On a ball screw's 6 mm journal, a locknut must clamp the inner rings of two bearings from a distance. Measured from the rear face of the rings, the M6 x 0.75 thread runs from 15.5 to 24 mm. The nut is 5 mm long, and two pitches of thread must stand beyond it. The inner rings measure 9.5 mm across their face, and the bracket's bore around the journal is 14 mm. The piece turns with the screw and passes up to 500 N of thrust. Make thirty a year.

The length follows from the thread: 24 mm less two pitches of 0.75 mm and the 5 mm nut leaves 17.5 mm. The nut then starts 2 mm past the beginning of the thread, so it can always tighten.

An outside diameter of 9 mm stays within the inner ring's face and clears the bore by 2.5 mm all round. The 6.02 mm bore slides onto the journal with little play, which keeps the sleeve from running out of true.

After 0.3 mm chamfers, each end has about 27 mm² of contact, so 500 N gives 19 MPa. The nut's clamp comes on top: if it is 2000 N, the two together give 93 MPa, still well under the 200 MPa or so that 303 bears before it yields. I turn and ream it from stainless 303 in one chucking and then face it to length. The ends must be square, or the nut would tilt the rings.

CAD program (build123d, mm):

```python
"""Bearing spacer."""

from build123d import *

ABOVE = (Align.CENTER, Align.CENTER, Align.MIN)
SLIP = 0.02
EDGE, LEAD_IN = 0.5, 0.3
JOURNAL_D = 6
SPACER_D = 9
SPACER_L = 17.5


def disc(d, z0, z1, mode=Mode.ADD):
    with Locations((0, 0, z0)):
        Cylinder(d / 2, z1 - z0, align=ABOVE, mode=mode)


def break_edges(builder, axis, ends=(0, -1), size=EDGE):
    faces = builder.faces().filter_by(axis).sort_by(axis)
    chamfer([edge for end in ends for edge in faces[end].outer_wire().edges()], size)


with BuildPart() as spacer:
    disc(SPACER_D, 0, SPACER_L)
    break_edges(spacer, Axis.Z, size=LEAD_IN)
    disc(JOURNAL_D + SLIP, 0, SPACER_L, Mode.SUBTRACT)

result = spacer.part
```
